The upper run of a rubber track, which weighs about 16 kg between its end wheels, must not sag onto the frame below. Each support (240 a year) stands on two posts of 26 mm height and 20 mm diameter, 170 mm apart along the track, and is held by M8 countersunk screws that reach through the posts into the frame. The taut track's inner face passes 10 to 12 mm above the posts, its links have a pitch of 72 mm, and its guide horns sweep by 18 mm to one side of the screws' line. Grit and water come along with the rubber.

Two supports share 16 kg, so each carries only some 80 N; wear and snagging matter more than strength. A flat bar-shaped plate of 8 mm S355 is enough. It is laser-cut and drilled, and can be replaced by undoing two screws, once the track is slackened and lifted.

Its top lies 2 to 4 mm below the taut track, so it touches only when the run sags. At 210 mm it is 2.9 link pitches long, so parts of at least three links are always over it. The width of 30 leaves 3 mm to the guide horns. The corners are rounded to 8 mm.

The two 9 mm holes are 170 apart and countersunk from above to 17.9 mm, so the screw heads lie flush and the rubber has nothing to catch on. About 3.5 mm of plate remains under each countersink.

The part in CadQuery (millimetres):

```python
"""Skid: x runs along the track, and z = 0 is the plate's top; it stands on the posts at z = -8."""

import cadquery as cq

SIDES = (1, -1)  # ahead, back
CLEAR = {3: 3.4, 4: 4.5, 5: 5.5, 6: 6.6, 8: 9, 10: 11, 12: 13.5, 16: 17.5, 20: 22}  # ISO 273 medium
PLATE = 8
SKID = (210, 30, 8)
SKID_HOLES = 170

length, width, corner = SKID
places = [(s * SKID_HOLES / 2, 0) for s in SIDES]

skid = (
    cq.Workplane("XY")
    .rect(length, width)
    .extrude(-PLATE)
    .edges("|Z")
    .fillet(corner)
)

# Countersinks for ISO 10642 heads.
skid = (
    skid.copyWorkplane(cq.Workplane("XY"))
    .pushPoints(places)
    .cskHole(CLEAR[8], 2 * 1.12 * 8, 90)
)

result = skid
```
